Design the link between a vibrating feeder's springs and its bowl. It swings with the bowl at 100 Hz, so every kilogram counts. Millimetres from the centre of the bowl's seat, z up.

- The bowl's floor, 3 thick, has a 300.2 bore and is held at twelve points, M6, on a 320 circle. Its centre takes an M12 screw.
- Three spring packs, 120° apart. The first meets this part at (186,26.7,-29.6); the seat faces -y and 20° upward. Leaves are 35 wide, bolts M12. With its shims a pack is 36 deep, and its nut, 15 thick, lies in front of it. Each pack pulls about 900 N either way.
- The bolts must come out downward with the bowl in place. Their nuts, 35 × 20, can't be reached with a spanner.
- Three armature blocks hang with their tops at z = -24: M10 at (132,-39.6) and (104,-39.6), turned by 60°, 180° and 300°.
- Stay within a jacket of 437 bore, and above z = -96. Beside the armature blocks, the magnets' coils reach up to z = -37.
- 100 a year.

Low swinging mass decides the metal. The part holds some 2 litres, so it weighs about 5 kg in A356 and would weigh 14 kg in iron. A die wouldn't pay at 100 a year, so it is sand cast, then machined where parts meet.

Stiffness is needed at the rim, where springs and bowl pull. The rim is 21 mm thick, and the middle is dished to an 11 mm web with a hub for the M12 thread. A 299.9 mm spigot, 4 mm high, centres the bowl.

Three lugs reach down to the springs. Each is milled on both sides to parallel faces, 35 mm apart and leaning 20°. The bolt passes through from behind into a tapped nut, so it draws out downward, clear of the bowl. A cheek beside the seat lines up the leaves and reaches past the nut, which therefore can't turn.

Pads, 3 mm proud, give the armatures machined seats, and their screw heads sink in from above. Three 6.6 mm holes in the web hold the casting for milling.

CAD program (build123d, mm):

```python
"""Top casting. Its bowl seat lies at z = 0: spigot 300, twelve M6 on 320."""

from math import cos, radians, sin, tan
from build123d import *

DOWN = (Align.CENTER, Align.CENTER, Align.MAX)
CLEAR = {3: 3.4, 4: 4.5, 5: 5.5, 6: 6.6, 8: 9, 10: 11, 12: 13}
COUNTERBORE = {5: 10, 6: 11, 8: 15, 10: 18}
PITCH = {3: 0.5, 4: 0.7, 5: 0.8, 6: 1, 8: 1.25, 10: 1.5, 12: 1.75}
TAP_DRILL = {3: 2.5, 4: 3.3, 5: 4.2, 6: 5, 8: 6.8, 10: 8.5, 12: 10.2}
RUN_ON = 3  # pitches by which a blind core hole is deeper than its thread
LEG_Z, LEG_L = 80, 500
DECK_Z = LEG_Z + LEG_L
DECK_T = 8
DECK_TOP = DECK_Z + DECK_T
BASE_T = 15
BASE_TOP = DECK_TOP + BASE_T
SPACER_H = 29
DRIVE_PLATE_T = 20
DRIVE_Z = BASE_TOP + SPACER_H + DRIVE_PLATE_T
DRIVE_H = 228
BUFFER_H = 30
MASS_Z = DRIVE_Z + BUFFER_H
MASS_H = 77
MASS_TOP = MASS_Z + MASS_H
DRAFT, CAST_FILLET = 2, 4
SPIGOT_D, SPIGOT_H, BOWL_CIRCLE, BOWL_SCREWS = 300, 4, 320, 12
SEAT_Z = DRIVE_Z + DRIVE_H - SPIGOT_H
TOP_D, TOP_T, TOP_WEB, TOP_PARTING, TOP_PAD, PAD_L = 335, 24, 12, -12, 3, 64
SPIGOT_FIT, HUB_R, DISH_R = 0.1, 20, 125
PACK_R, PACK_Y, PACK_Z, SPRING_LEAN = 186, 12, 806, 20  # a pack's middle lies near a radius, where its leaves are sheared least
PACK_TURNS = (0, 120, 240)
LEAF_L = 106
LEAF_W = 35
LEAF_HOLES = 86
CHEEK = LEAF_W / 2 + 0.1
UPPER_LUG = (142, 206, 4, 70, 45)
LUG_R = 10
LUG_NOSE = (174, -24, 188)  # the upper cheek reaches past the spring nut and keeps it from turning with its bolt
LUG_GRIP = 35  # the upper bolts pass through their lugs from behind, and draw out downward, away from the bowl
LUG_END, FIXTURE_CIRCLE, FIXTURE_TURN = -54, 210, 10  # for milling, the top casting is screwed down on its faced lugs
MAGNET_R, MAGNET_Y, MAGNET_Z, MAGNET_TURN = 118, -10, 803, 60
WELD_LAND = 5
BOWL_MAGNET = dict(leg=32, stack=40, gap=1.1, floor=MAGNET_Z - MASS_TOP, roof=SEAT_Z - TOP_T - MAGNET_Z, high=69, foot=49, wall=14, screw=10, span=28)
LEAD_IN = 1


def frame(point, x_dir, z_dir):
    return Location(Plane(origin=point, x_dir=x_dir, z_dir=z_dir))


def polar(radius, angle):
    return Vector(radius * cos(radians(angle)), radius * sin(radians(angle)))


def circle_of(diameter, count, z=0, start=0):
    return [Pos(0, 0, z) * Pos(polar(diameter / 2, start + 360 * k / count)) for k in range(count)]


FLIP = Rot(180, 0, 0)
LEAN_SIN, LEAN_COS = sin(radians(SPRING_LEAN)), cos(radians(SPRING_LEAN))
PACKS = [Rot(0, 0, turn) * frame((PACK_R, PACK_Y, PACK_Z), (0, LEAN_SIN, LEAN_COS), (0, -LEAN_COS, LEAN_SIN)) for turn in PACK_TURNS]
MAGNETS = [Rot(0, 0, turn + MAGNET_TURN) * Pos(MAGNET_R, MAGNET_Y, MAGNET_Z) for turn in PACK_TURNS]


def holes(places, diameter, depth):
    """Holes that run against the z of each place."""
    with Locations(*places):
        Cylinder(diameter / 2, depth, align=DOWN, mode=Mode.SUBTRACT)


def tapped(places, size, depth):
    """Blind tapped holes: the thread, and the core hole beyond it."""
    holes(places, size, depth)
    holes(places, TAP_DRILL[size], depth + RUN_ON * PITCH[size])


def counterbores(seats, size, grip, above):
    """Clearance holes under the screw heads' seats, and room for the heads over them."""
    holes(seats, CLEAR[size], grip)
    holes([seat * FLIP for seat in seats], COUNTERBORE[size], above)


def raised(places, z):
    return [Pos(0, 0, z) * place for place in places]


def block(x0, x1, y0, y1, z0, z1, mode=Mode.ADD):
    with Locations((x0, y0, z0)):
        Box(x1 - x0, y1 - y0, z1 - z0, align=Align.MIN, mode=mode)


def turned(points, rounds=()):
    """A profile of (radius, z), revolved about z; rounds lists (corner, radius)."""
    with BuildSketch(Plane.XZ, mode=Mode.PRIVATE) as profile:
        Polygon(*points, align=None)
        for corner, radius in rounds:
            fillet(profile.vertices().sort_by_distance((*points[corner], 0))[0], radius)
    revolve(profile.sketch, Axis.Z)


def drafted(plane, x0, x1, y0, y1, height, radius, draft=DRAFT, mode=Mode.ADD):
    """A cast block with round corners that narrows away from the plane, above it or below."""
    middle = Location(plane) * Pos((x0 + x1) / 2, (y0 + y1) / 2)
    with BuildSketch(Plane(middle if height > 0 else middle * FLIP), mode=Mode.PRIVATE) as root:
        RectangleRounded(x1 - x0, y1 - y0, radius)
    extrude(root.sketch, abs(height), taper=draft, mode=mode)


def armature_screws(leg, gap, roof, screw, span, **_):
    """On top of the armature block."""
    return [Pos(s * span / 2, -gap - leg / 2 - 1.25 * screw, roof) for s in (-1, 1)]


def keeper_block_plan(leg, gap, screw, **_):
    """x and y, from and to."""
    face = -gap - leg / 2
    return -1.5 * leg - WELD_LAND, 1.5 * leg + WELD_LAND, face - 2.5 * screw, face


def spring_holes(z, end):
    """The lower (-1) or upper (1) spring bolts' holes in a casting whose origin is at the height z."""
    return raised([pack * Pos(end * LEAF_HOLES / 2, 0) for pack in PACKS], -z)


def edges_at(part, z):
    """The level edges at that height."""
    return part.edges().filter_by(Plane.XY).filter_by_position(Axis.Z, z - 0.01, z + 0.01)


def roots_at(part, z):
    """The edges round what stands on the level faces at that height."""
    faces = part.faces().filter_by(Plane.XY).filter_by_position(Axis.Z, z - 0.01, z + 0.01)
    return ShapeList(edge for face in faces for wire in face.inner_wires() for edge in wire.edges())


def cast_top(stock=0):
    """As cast, with that stock on hub, spigot, bowl seat and the armatures' pads."""
    rim, under, floor, lean = TOP_D / 2, TOP_PAD - TOP_T, TOP_WEB - TOP_T + 2, tan(radians(DRAFT))
    spigot, crown = (SPIGOT_D - SPIGOT_FIT) / 2 + stock, SPIGOT_H + stock
    parting, edge = Plane.XY.offset(TOP_PARTING), [(rim - abs(z - TOP_PARTING) * lean, z) for z in (under, TOP_PARTING, stock)]
    *_, back, front = keeper_block_plan(**BOWL_MAGNET)
    (x0, x1, y0, y1, height), (nose_x, nose_y, nose_root) = UPPER_LUG, LUG_NOSE
    with BuildPart() as top:
        turned([(0, under), *edge, (spigot + stock / 10, stock), (spigot, crown), (DISH_R + crown / 3, crown),
                (DISH_R + floor / 3, floor), (HUB_R - floor / 3, floor), (HUB_R - stock / 3, stock), (0, stock)], [(k, CAST_FILLET) for k in (1, 7, 8)] + [(4, stock)] * (stock > 0))
        disc = top.part
        with BuildPart() as lugs:
            with BuildSketch(parting, mode=Mode.PRIVATE) as plan:
                with PolarLocations(0, 3):
                    Polygon((x0, nose_y), (nose_x, nose_y), (nose_root, y0), (x1, y0), (x1, y1), (x0, y1), align=None)
                fillet(plan.vertices(), LUG_R)
            extrude(plan.sketch, stock - TOP_PARTING, taper=DRAFT)
            mirror(extrude(plan.sketch, height, taper=DRAFT, mode=Mode.PRIVATE), about=parting)
        fillet(new_edges(disc, lugs.part, combined=top.part), CAST_FILLET)
        for magnet in raised(MAGNETS, under - MAGNET_Z):
            drafted(Plane(magnet), -PAD_L / 2, PAD_L / 2, back - TOP_PAD, front + TOP_PAD, -TOP_PAD - stock, 8, 40)
        fillet(roots_at(top, under) + edges_at(top, TOP_PARTING - height), CAST_FILLET)
    return top.part


with BuildPart() as top:
    add(cast_top())
    split(bisect_by=Plane.XY.offset(LUG_END))
    chamfer(top.edges().group_by(Axis.Z)[-1].sort_by(SortBy.RADIUS)[-1], LEAD_IN)
    with Locations(*raised(PACKS, -SEAT_Z)):
        block(0, LEAF_L, -LEAF_W, CHEEK, 0, LEAF_L, Mode.SUBTRACT)
        block(0, LEAF_L, -LEAF_W, CHEEK, -2 * LUG_GRIP, -LUG_GRIP, Mode.SUBTRACT)
    holes(spring_holes(SEAT_Z, 1), CLEAR[12], LUG_GRIP)
    holes(circle_of(FIXTURE_CIRCLE, 3, 0, FIXTURE_TURN), CLEAR[6], TOP_T)
    tapped(circle_of(BOWL_CIRCLE, BOWL_SCREWS), 6, 13)
    counterbores(raised([magnet * screw for magnet in MAGNETS for screw in armature_screws(**BOWL_MAGNET)], TOP_WEB - SEAT_Z), 10, TOP_WEB, TOP_T)
    holes([Pos()], 12, TOP_T)  # takes the bowl centre, or an eye bolt

result = top.part
```
